Light must not creep past a closed shutter into a photon-counting chamber. Design the seal between the chamber wall and the shutter's blade.

All sizes in mm from the centre of the port, which is 132 wide and 20 high. The flat metal blade is 154 wide and 98 high. Shut, its lower edge is 22 below the centre; open, 14 above. Two plungers press it toward the wall with 3 N each, at 62 either side and 20 above the centre. Guides stand 154.4 apart on the wall. Their lips reach over the blade's edges to 146 apart, and leave at most 1.4 between wall and blade.

The blade slides 36 each way for every plate, with about 20 N available to move it. It must not scratch or shed metal. 150 a year.

The seal has to be black, soft and easy to slide on. Rubber would grip the blade; felt drags with about half the pressing force, 3 N here. I use black felt 1 mm thick, which leaves 0.4 mm free in the guides, so only the plungers press on it.

It is one piece, 145 mm wide, with 4.7 mm to each guide on the wall; its edges end 0.5 mm inside the guides' lips. It reaches from 24 mm below the port's centre to 80 mm above, so it backs the whole height of the shut blade and the places where the plungers push. The blade stays flat and cannot tilt off the port.

The window matches the port's 132 × 20 mm. That leaves 6.5 mm of felt at either side and 14 mm below, where the blade's edge comes to rest. A laser cuts it without a tool and with clean edges, and it is glued to the wall.

The part in CadQuery (millimetres):

```python
"""Shutter felt."""

import cadquery as cq

PORT_W, PORT_Z, PORT_H, FELT_T, FELT_SPAN = 132, 90, 20, 1, (76, 180)
GUIDE_Y = 73


def make_shutter_felt():  # the blade lies on it over its whole stroke
    port = (
        cq.Workplane("XY")
        .rect(PORT_W, PORT_H)
        .extrude(FELT_T)
        .edges("|Z")
        .fillet(2)
    )
    return (
        cq.Workplane("XY")
        .center(0, sum(FELT_SPAN) / 2 - PORT_Z - PORT_H / 2)
        .rect(2 * GUIDE_Y - 1, FELT_SPAN[1] - FELT_SPAN[0])
        .extrude(FELT_T)
        .edges("|Z")
        .fillet(2)
        .cut(port)
    )


result = make_shutter_felt()
```
